A child building a walking toy fixes each leg's lower link to the side plate with this part, pushed in by thumb and pulled out again for changes. A toy uses eight and gets one spare: 900,000 a year.

- Socket in the plate: 3.1 mm bore, 4.65 mm deep, with three small ribs that grip from 1.2 mm below its face. Their tips lie on a 2.85 mm circle and yield as the part goes in. About 17 N to push.
- Link: 3 mm thick, with a 5.5 mm eye. It lies against the socket's face and must swing freely by about 40 degrees, dry.
- The leg is already hanging in place when this part goes in, so nothing may stand up from the socket's face.
- A jammed leg pulls sideways on the link's eye with 31 N.

Because nothing may stand up from the socket's face, the bearing for the link belongs on the pin. Its journal is 5.3 mm in diameter, 0.2 mm less than the eye, and 3.3 mm long, so a 3 mm link has 0.3 mm of end play. The journal's shoulder stops on the socket's face and sets that play however hard the child pushes.

The shank is 3 mm thick and 4.4 mm long, with a lead-in, and ends 0.25 mm short of the socket's floor. Under 31 N at the middle of the journal, 2.85 mm from where the ribs first grip, it bends with 88 N·mm. Over a section modulus of 2.65 mm³ that is 33 MPa, not far below what moulded ABS stands, so a jam is to be tested.

A 7.6 mm flange keeps the link on. Above it stands a flat tab, 7 mm wide, 1.8 mm thick and 6.4 mm high, with rounded corners, big enough for a child's finger and thumb to push and pull.

The part in build123d (millimetres):

```python
"""Pivot pin."""

from build123d import *

PLAY = 0.2  # running fits, on the diameter
END_PLAY = 0.15  # between layers
LEAD_IN = 0.3
LEG_T = 3
LOWER_BORE = 5.5
PIN_D = 3
FLANGE_D, FLANGE_T, FLANGE_CONE = 7.6, 1.3, 0.15
NECK_D, NECK_T = 6, 0.8
TAB_W, TAB_L, TAB_T, TAB_R = 7, 6.4, 1.8, 2.4
PIVOT_SHANK_L = 4.4


def turned(profile):
    """A profile of (radius, z) revolved about Z."""
    with BuildPart() as part:
        with BuildSketch(Plane.XZ):
            with BuildLine():
                Polyline(*profile, close=True)
            make_face()
        revolve(axis=Axis.Z)
    return part.part


eye = LOWER_BORE
thickness = LEG_T
shank_l = PIVOT_SHANK_L

r, journal_r, flange = PIN_D / 2, (eye - PLAY) / 2, thickness + 2 * END_PLAY
with BuildPart() as pin:
    add(turned([(0, -shank_l), (r - LEAD_IN, -shank_l), (r, LEAD_IN - shank_l), (r, 0), (journal_r, 0), (journal_r, flange),
                (FLANGE_D / 2, flange + FLANGE_CONE), (FLANGE_D / 2, flange + FLANGE_T - FLANGE_CONE), (NECK_D / 2, flange + FLANGE_T),
                (TAB_T / 3, flange + FLANGE_T + NECK_T), (0, flange + FLANGE_T + NECK_T)]))
    with BuildSketch(Plane.XZ) as tab:
        with Locations((0, flange + FLANGE_T / 2)):
            Rectangle(TAB_W, TAB_L + FLANGE_T / 2, align=(Align.CENTER, Align.MIN))
        fillet(tab.vertices().group_by(Axis.Y)[-1], TAB_R)
    extrude(amount=TAB_T / 2, both=True)

result = pin.part
```
